A frame on ball carriages rolls along a rail 1860 mm long, on top of a low beam. Shoes and clothes must be kept off the rail from outside.

Datum: the beam's outer face, at the centre line of its upper slot, which takes M6 screws along its length, except at the screw heads that fill it 510 and 750 mm either side of the middle.

- The beam's top is 19 mm above the datum line.
- The moving carriages stand 3 mm out from the beam's face, between 23.6 and 49 mm up.
- The moving foot passes over them, with its underside 49 mm up, and reaches 30 mm out, side plates included.
- People will step on the guard: 800 N on a shoe 100 mm wide.
- No sharp edge toward ankles; floors are mopped.
- 48 a year.

People will stand on this guard, so it needs a tread and not just a screen. One 3 mm sheet of 5052 aluminium, laser cut and bent, forms the foot, a step outward, a wall and a top turned inward.

The wall stands 19 to 22 mm from the beam. The tread's top is 45 mm up, 4 mm under the passing foot, and its lip ends 4.5 mm from the beam's face, 1.5 mm clear of the carriages.

A shoe on the outer edge bends the step: 800 N × 19 mm on a 100 mm width of 3 mm sheet is about 101 MPa. On the lip it is 85 MPa. H32 temper carries both.

Seven M6 holes, 290 mm apart, fix the full 1860 mm. The bends have 4 mm inside radius, so the tread's long outer edge is round. Square cut edges would meet an ankle at both open ends, which stand 22 mm out from the beam, and along the foot's bottom, and the coating would thin out on them. So the sheet's whole outline, lip included, is rounded to a radius of 0.5 mm on both sides, while the blank is still flat. Powder coating then covers the edges and resists mopping.

The part in build123d (millimetres):

```python
"""Rail guard. Keeps shoes and clothes off a track. Its top is turned in to a round-edged tread just under the moving foot, and bears a step of 800 N."""

import math
from typing import NamedTuple
from build123d import *

RIGHT = (1, 0, 0)
ON = (Align.CENTER, Align.CENTER, Align.MIN)
PITCH = {3: 0.5, 4: 0.7, 5: 0.8, 6: 1, 8: 1.25, 12: 1.75}
CLEAR = {3: 3.4, 4: 4.5, 5: 5.5, 6: 6.6, 8: 9, 12: 13}
DRILL_POINT = 118
LEAD_IN = 0.4
TRACK_L = 1860
GUARD_T, GUARD_R, GUARD_EDGE, GUARD_SCREWS = 3, 4, 0.5, range(-870, 871, 290)  # the edge is the radius round the sheet's cut outline
GUARD_FOOT, GUARD_STEP, GUARD_TOP, GUARD_OUT, GUARD_LIP = 16, 15, 45, 19, 4.5  # heights from its screws' centre line, the last two from the beam's face; its top ends clear of the carriages


class Bore(NamedTuple):
    """A hole from its mouth along a direction. Kinds: drill, tap, ream, flat (a flat floor), seat (a close fit with a flat floor), sink."""
    at: tuple
    along: tuple
    d: float
    depth: float
    kind: str = "drill"
    blind: bool = False
    pitch: float = 0

    @property
    def pilot(self):
        """Diameter and depth of the drill that goes first."""
        if self.kind == "tap":
            return round(self.d - self.pitch + 0.01, 1), self.depth + 3 * self.pitch * self.blind
        if self.kind == "ream":
            return round(self.d - 0.2, 1), self.depth + 1 * self.blind
        return self.d, self.depth


def bores(mouths, along, d, depth, kind="drill", blind=False, pitch=0):
    return [Bore(tuple(at), along, d, depth, kind, blind, pitch or (PITCH[d] if kind == "tap" else 0)) for at in mouths]


def cut(holes):
    """Cuts the holes in the part that is being built; close fits get their lead-in."""
    for hole in holes:
        with Locations(Plane(hole.at, z_dir=hole.along)):
            if hole.kind == "sink":
                Cone(hole.d / 2, 0, hole.depth, align=ON, mode=Mode.SUBTRACT)
                continue
            Cylinder(hole.d / 2, hole.depth, align=ON, mode=Mode.SUBTRACT)
            if hole.kind in ("ream", "seat"):
                Cone(hole.d / 2 + LEAD_IN, hole.d / 2 - LEAD_IN, 2 * LEAD_IN, align=ON, mode=Mode.SUBTRACT)
            if hole.blind:
                d, depth = hole.pilot
                Cylinder(d / 2, depth, align=ON, mode=Mode.SUBTRACT)
                with Locations((0, 0, depth)):
                    Cone(d / 2, 0, d / 2 / math.tan(math.radians(DRILL_POINT / 2)), align=ON, mode=Mode.SUBTRACT)


def outline(points, plane=Plane.XY):
    """A closed sketch through (x, y) or (x, y, corner radius)."""
    with BuildSketch(plane) as shape:
        with BuildLine():
            Polyline([p[:2] for p in points], close=True)
        make_face()
        for x, y, r in (p for p in points if len(p) > 2 and p[2]):
            fillet(shape.vertices().sort_by_distance((x, y, 0))[0], r)
    return shape.sketch


def strip(points, t, r, plane):
    """The section of a bent sheet of thickness t about a middle line with square bends of inside radius r."""
    ways = [(Vector(b) - Vector(a)).normalized() for a, b in zip(points, points[1:])]
    sides = {1: [], -1: []}
    for k, point in enumerate(points):
        before, after = ways[max(k - 1, 0)], ways[min(k, len(ways) - 1)]
        turn = round(before.cross(after).Z)
        across = Vector(-before.Y, before.X) + (Vector(-after.Y, after.X) if turn else Vector())
        for side, edge in sides.items():
            p = Vector(point) + across * (side * t / 2)
            edge.append((p.X, p.Y, (r if turn == side else r + t) if turn else 0))
    return outline(sides[1] + sides[-1][::-1], plane)


GUARD_LINE = [(GUARD_T / 2, -GUARD_FOOT), (GUARD_T / 2, GUARD_STEP), (GUARD_OUT + GUARD_T / 2, GUARD_STEP), (GUARD_OUT + GUARD_T / 2, GUARD_TOP - GUARD_T / 2), (GUARD_LIP, GUARD_TOP - GUARD_T / 2)]

with BuildPart() as guard:
    extrude(strip(GUARD_LINE, GUARD_T, GUARD_R, Plane.XZ), TRACK_L / 2, both=True)
    # Both ends, the foot's bottom and the lip are rounded before coating
    fillet([edge for edge in guard.edges() if abs(edge.center().Y) > 1 or edge.center().Z < 0.1 - GUARD_FOOT or abs(edge.center().X - GUARD_LIP) < 0.1], GUARD_EDGE)
    cut(bores([(0, y, 0) for y in GUARD_SCREWS], RIGHT, CLEAR[6], GUARD_T))

result = guard.part
```
